A palletizing robot keeps its gripper level with two rods. At the elbow, one swinging piece passes the pull from one rod to the other.

Origin: elbow axis; angles from forward horizontal; levels outward from the robot's middle plane.
- It swings on a fixed pin: 80 mm diameter up to level 196 for a seal (80 x 100 x 10), then 65 mm to level 292.5 for two 33013 bearings (65 x 100 x 27). Everything below level 181 near the pin is taken.
- A 78 x 10 end plate on the pin's end holds the bearings; the head of its M16 screw reaches level 320. A 160 mm cap closes the hub over it, with a spigot pressed 6 mm deep into the outer bearing's seat.
- Rear rod: pivot 510 mm out at 150°, rod centred on level 354.
- Upper rod: pivot 560 mm out at 31°, rod centred on level 180.
- Both rod eyes are 76 mm wide. Their pins have a 60 mm shank for a boss 54 mm thick, and a 116 x 14 flange with eight M8 on a 92 circle.
- Pulls: 9 kN from the rear rod, 10 kN from the upper.
- Dusty hall; greased from outside. 150 a year.

The rods run at levels 354 and 180, so I put the plate between them: the rear rod on its outer face, the upper rod on its inner one. Each pin enters from the side away from its rod, through a 54 mm boss that ends 2 mm from the eye.

The rods' pulls lie outside the plate and twist it as well as bend it. The casting is therefore a shallow tray: a 16 mm face with a 14 mm rim, open toward the robot, that runs into a thicker pad at the rear pivot. In bending this is much stiffer than a flat plate of the same weight, and it draws cleanly from sand. Ductile iron suits the size and 150 a year.

The hub runs from level 184 to 322. Its 138 mm length spreads the two bearings, with a 43 mm land between their seats, against the rods' tilting pull. The hub's seats are bored from both sides, each pin's bore from its flange's side, and a port takes grease between the bearings.

The model, in CadQuery:

```python
"""Triangle."""

import math
import cadquery as cq

REAR_LEVER, REAR_LEVER_ANGLE = 510, 150
FRONT_LEVER, FRONT_LEVER_ANGLE = 560, 31
DRAFT = 1.5
PRINT = 35  # how far a core stands out of its casting
CORE_STOCK = FACE_STOCK = 3
CUP_GRIP = 0.04  # a bearing's seat is this much under its outer ring
TOOLING_HOLE, TOOLING_SEAT = 6.6, (16, 6)  # holds a casting on the machine's table; the screw's head sinks under a machined face
PITCH = {3: 0.5, 4: 0.7, 5: 0.8, 6: 1, 8: 1.25, 10: 1.5, 12: 1.75, 16: 2, 20: 2.5}
TAP_DRILL = {3: 2.5, 4: 3.3, 5: 4.2, 6: 5, 8: 6.8, 10: 8.5, 12: 10.2, 16: 14, 20: 17.5}
JIG_POINT = 118
PLUG = 10
GREASE_BLEED = 3
SMALL_LAND = 60  # 32010 X, seal 60 x 80 x 8
LARGE_OUTER, LARGE_WIDTH, LARGE_SHOULDER, LARGE_SEAL = 100, 27, 88, 10  # 33013, seal 80 x 100 x 10
SEAL_GAP = 2
RELIEF_DEPTH = 13  # from the hub's outer face: a valve lets old grease out of the room behind the outer bearing at 0.5 bar, which is 0.4 kN on the hub's cap
ROD_FLANGE, ROD_FLANGE_CIRCLE = 116, 92
ROD_FLANGE_COUNT, ROD_FLANGE_SCREW, ROD_FLANGE_LENGTH = 8, 8, 25
EYE = 124
HOST = 54
ROD_GAP = 2
ROD_EYE = 76
REAR_ROD_PLANE, UPPER_ROD_PLANE = 354, 180
TRIANGLE_INNER, TRIANGLE_PARTING, TRIANGLE_FACE, TRIANGLE_RIM = 226, 268, 284, 14
TRIANGLE_HUB, TRIANGLE_HUB_INNER, TRIANGLE_HUB_OUTER, TRIANGLE_NOTCH, TRIANGLE_WAIST = 160, 184, 322, (25, 195, 90), (425, 186, 400)
TRIANGLE_SPACER, TRIANGLE_PAD = 43, 262  # between the hub's bearings; the back of the plate round the rear pivot
HUB_TOOLING, HUB_BLEND = [(-47, 47), (47, 47)], 12


class Arc(tuple):
    """In an outline: an arc (x, y, r) about this centre; a plain (x, y, r) is a corner rounded to r."""


def polar(length, angle, start=(0, 0)):
    return (start[0] + length * math.cos(math.radians(angle)), start[1] + length * math.sin(math.radians(angle)))


def spots(circle, count, first=0):
    return [polar(circle / 2, first + 360 * k / count) for k in range(count)]


def box(x0, y0, x1, y1, r=0):
    return [(x0, y0, r), (x1, y0, r), (x1, y1, r), (x0, y1, r)]


def face_at(at, level, way=1):
    """A face square to a link's pivots; its z points out of the metal."""
    return cq.Location(cq.Plane((at[0], at[1], level), (1, 0, 0), (0, 0, way)))


def raised(face, height):
    return face * cq.Location((0, 0, height))


def outline(nodes, inset=0, plane="XY"):
    """A wire of arcs and their tangents, anticlockwise."""
    radii = [n[2] if isinstance(n, Arc) else 0 for n in nodes]
    ways = [math.atan2(b[1] - a[1], b[0] - a[0]) - math.asin((rb - ra) / math.dist(a[:2], b[:2]))
            for a, b, ra, rb in zip(nodes, nodes[1:] + nodes[:1], radii, radii[1:] + radii[:1])]
    left = lambda way: cq.Vector(-math.sin(way), math.cos(way), 0)
    bends = []
    for node, come, go in zip(nodes, ways[-1:] + ways, ways):
        centre, r = cq.Vector(node[0], node[1], 0), node[2]
        if isinstance(node, Arc):
            turn = (go - come) % math.tau
        else:
            turn = (go - come + math.pi) % math.tau - math.pi
            r = math.copysign(r, turn)
            r = r if r * (r - inset) > 0 else inset
            centre = centre + (left(come) + left(go)) * (r / (1 + math.cos(turn)))
        bends.append([centre - left(come + turn * f) * (r - inset) for f in (0, 0.5, 1)])
    path = cq.Workplane(plane).moveTo(bends[0][0].x, bends[0][0].y)
    for bend, following in zip(bends, bends[1:] + bends[:1]):
        if (bend[0] - bend[2]).Length > 1e-6:
            path = path.threePointArc(bend[1], bend[2])
        path = path.lineTo(following[0].x, following[0].y)
    return path.close()


def turned(profile, on=cq.Location()):
    """A solid of revolution about z from (r, z) corners; a third number rounds the corner."""
    body = outline([(*p, 0)[:3] for p in profile], plane="XZ").revolve(360, (0, 0), (0, 1))
    return cq.Workplane(obj=body.val().moved(on))


def slab(nodes, low, high, parting=0, edge=0, inset=0, draft=DRAFT):
    """A cast slab: widest at the parting, drafted from there, its edges rounded."""
    body = cq.Workplane("XY")
    for height, way in ((high - parting, 1), (parting - low, -1)):
        if height > 0:
            half = outline(nodes, inset).extrude(height, taper=draft)
            if edge:
                half = half.faces(">Z").edges().fillet(edge)
            if way < 0:
                half = half.mirror("XY")
            body = body.union(half.translate((0, 0, parting)))
    return body


def drafted(d, level, parting=0):
    """What is left of a boss's diameter at this level."""
    return d - 2 * abs(level - parting) * math.tan(math.radians(DRAFT))


def boss(at, d, low, high, parting=0):
    """A round cast boss, drafted from the parting."""
    levels = [low, parting, high] if low < parting < high else [low, high]
    wall = [(drafted(d, z, parting) / 2, z) for z in levels]
    return turned([(0, low), *wall, (0, high)], face_at(at, 0))


def bore_core(at, d, low, high):
    """The core of a bore, with a tapered print at each end."""
    r = d / 2
    return turned([(0, low - PRINT), (r - 3, low - PRINT), (r, low - 5), (r, high + 5), (r - 3, high + PRINT), (0, high + PRINT)], face_at(at, 0))


def bore(face, d, depth, lead=1):
    """What boring takes away."""
    r = d / 2
    mouth = [(r, -lead), (r + lead, 0), (r + lead, 1)] if lead else [(r, 1)]
    return [turned([(0, -depth), (r, -depth), *mouth, (0, 1)], face)]


def holes(face, places, d, depth, tapped=False, reach=0, point=140):
    """What drilling and tapping take away; reach: a tapped hole is drilled on so far."""
    r = d / 2
    core = TAP_DRILL[d] / 2 if tapped else r
    floor = -(reach or depth + (3 * PITCH[d] if tapped else 0))
    thread = [(core, -depth), (r, -depth)] if tapped else []
    profile = [(0, floor - core / math.tan(math.radians(point / 2))), (core, floor), *thread, (r, 1), (0, 1)]
    return [turned(profile, face * cq.Location((*spot, 0))) for spot in places]


def sunk_holes(face, places, depth, stock=FACE_STOCK):
    """Tooling holes in a machined face, where a cap or a flange covers them."""
    raw = raised(face, stock)
    seat_d, seat_sink = TOOLING_SEAT
    return holes(raw, places, seat_d, seat_sink + stock, point=JIG_POINT) + holes(raw, places, TOOLING_HOLE, depth + stock)


def sunk_pair(near, far, places, depth):
    return sunk_holes(face_at(ORIGIN, near), places, depth) + sunk_holes(face_at(ORIGIN, far, -1), [(x, -y) for x, y in places], depth)


def radial(at, r, angle, level=0):
    """A face on the rim of a boss, looking outward; its x lies along the pivots."""
    return cq.Location(cq.Plane((*polar(r, angle, at), level), (0, 0, 1), (*polar(1, angle), 0)))


def grease_port(face, reach=0):
    """Takes a nipple or a plug."""
    return holes(face, [ORIGIN], PLUG, 9, True, reach=reach, point=JIG_POINT)


def nipple_way(face, depth):
    """From a nipple or a relief valve into a pivot's bore."""
    return grease_port(face) + holes(raised(face, -12), [ORIGIN], GREASE_BLEED, depth - 10)


def pin_seat(face):
    """The bore and the tapped holes that take a flanged pin."""
    screws = spots(ROD_FLANGE_CIRCLE, ROD_FLANGE_COUNT, 180 / ROD_FLANGE_COUNT)
    return bore(face, SMALL_LAND, HOST + 1) + holes(face, screws, ROD_FLANGE_SCREW, ROD_FLANGE_LENGTH - 2, True)


REAR_PIVOT, FRONT_PIVOT = polar(REAR_LEVER, REAR_LEVER_ANGLE), polar(FRONT_LEVER, FRONT_LEVER_ANGLE)
ORIGIN = (0, 0)
REAR_HOST_FACE = REAR_ROD_PLANE - ROD_EYE / 2 - ROD_GAP
TRIANGLE_HOST_FACE = UPPER_ROD_PLANE + ROD_EYE / 2 + ROD_GAP
SEAT_DEPTH = LARGE_SEAL + SEAL_GAP + LARGE_WIDTH


def at_rear(body):
    """Puts a body on the rear pivot, its x along the rear lever."""
    return body.rotate((0, 0, 0), (0, 0, 1), REAR_LEVER_ANGLE).translate((*REAR_PIVOT, 0))


def triangle_skin():
    side = [Arc((0, 0, TRIANGLE_HUB / 2 + 7)), TRIANGLE_WAIST, Arc((*FRONT_PIVOT, 69)), TRIANGLE_NOTCH, Arc((*REAR_PIVOT, 66))]
    hub = TRIANGLE_HUB / 2
    blend = turned([(0, -4), (hub + 2 * HUB_BLEND, -4), (hub + 2 * HUB_BLEND, -1), (hub + 1, 1, HUB_BLEND), (hub - 2, 2 * HUB_BLEND), (0, 2 * HUB_BLEND)], face_at(ORIGIN, TRIANGLE_FACE))
    pad = at_rear(slab(box(-190, -120, 100, 120), TRIANGLE_PAD, TRIANGLE_FACE, TRIANGLE_FACE, draft=20))
    return (
        slab(side, TRIANGLE_INNER, TRIANGLE_FACE, TRIANGLE_PARTING, edge=5)
        .cut(slab(side, TRIANGLE_INNER - 1, TRIANGLE_PARTING, TRIANGLE_INNER - 1, edge=5, inset=TRIANGLE_RIM, draft=3))  # hollow behind
        .union(slab(box(-8, 60, 8, TRIANGLE_NOTCH[1] - 2, 4), TRIANGLE_INNER + 6, TRIANGLE_PARTING + 2, TRIANGLE_PARTING + 2, draft=2))
        .union(boss(ORIGIN, TRIANGLE_HUB + 2, TRIANGLE_HUB_INNER, TRIANGLE_HUB_OUTER, TRIANGLE_PARTING))
        .union(blend.intersect(slab(side, TRIANGLE_FACE - 5, TRIANGLE_HUB_OUTER, TRIANGLE_FACE - 5, inset=2)))
        .union(boss(FRONT_PIVOT, EYE + 2, TRIANGLE_HOST_FACE, TRIANGLE_PARTING + 2, TRIANGLE_PARTING))
        .cut(at_rear(slab(box(-85, -120, 100, 120), TRIANGLE_INNER - 1, TRIANGLE_PARTING, TRIANGLE_INNER - 1, draft=20)))
        .union(slab(side, TRIANGLE_PAD, TRIANGLE_FACE - 6, TRIANGLE_PARTING, inset=2).intersect(pad))
        .union(boss(REAR_PIVOT, EYE, REAR_HOST_FACE - HOST, REAR_HOST_FACE, TRIANGLE_PARTING))
    )


def triangle_cores():
    d = SMALL_LAND - 2 * CORE_STOCK
    return [bore_core(ORIGIN, LARGE_SHOULDER, TRIANGLE_HUB_INNER, TRIANGLE_HUB_OUTER), bore_core(FRONT_PIVOT, d, TRIANGLE_HOST_FACE, TRIANGLE_FACE),
            bore_core(REAR_PIVOT, d, REAR_HOST_FACE - HOST, REAR_HOST_FACE)]


TRIANGLE_FRONT_FACE, TRIANGLE_REAR_FACE = face_at(FRONT_PIVOT, TRIANGLE_HOST_FACE + HOST), face_at(REAR_PIVOT, REAR_HOST_FACE - HOST, -1)
TRIANGLE_NIPPLE, FLANGE_TOOLING = radial(ORIGIN, TRIANGLE_HUB / 2 + 6.5, -112, 245), [(ROD_FLANGE_CIRCLE / 2 + (ROD_FLANGE - ROD_FLANGE_CIRCLE) / 2, 0)]
FLANGE_TOOLING = [(ROD_FLANGE_CIRCLE / 2, 0)]
TRIANGLE_RELIEF = radial(ORIGIN, TRIANGLE_HUB / 2, 170, TRIANGLE_HUB_OUTER - RELIEF_DEPTH)
TRIANGLE_CUTS = [
    *sunk_pair(TRIANGLE_HUB_OUTER, TRIANGLE_HUB_INNER, HUB_TOOLING, (TRIANGLE_HUB_OUTER - TRIANGLE_HUB_INNER) / 2 + 2),
    *sunk_holes(TRIANGLE_FRONT_FACE, FLANGE_TOOLING, HOST + 1, TRIANGLE_FACE - TRIANGLE_HOST_FACE - HOST),
    *sunk_holes(TRIANGLE_REAR_FACE, FLANGE_TOOLING, HOST + 1),
    *grease_port(TRIANGLE_NIPPLE, (TRIANGLE_HUB - LARGE_SHOULDER) / 2 + 9),
    *nipple_way(TRIANGLE_RELIEF, (TRIANGLE_HUB - LARGE_OUTER) / 2),
    # inner bearing seat
    *bore(face_at(ORIGIN, TRIANGLE_HUB_INNER, -1), LARGE_OUTER - CUP_GRIP, SEAT_DEPTH),
    # outer bearing seat
    *bore(face_at(ORIGIN, TRIANGLE_HUB_OUTER), LARGE_OUTER - CUP_GRIP, TRIANGLE_HUB_OUTER - TRIANGLE_HUB_INNER - SEAT_DEPTH - TRIANGLE_SPACER),
    # flange recess
    *bore(face_at(FRONT_PIVOT, TRIANGLE_FACE), ROD_FLANGE + 2, TRIANGLE_FACE - TRIANGLE_HOST_FACE - HOST, 0),
    *pin_seat(TRIANGLE_FRONT_FACE),
    *pin_seat(TRIANGLE_REAR_FACE),
]

result = triangle_skin()
for tool in triangle_cores() + TRIANGLE_CUTS:
    result = result.cut(tool)
```
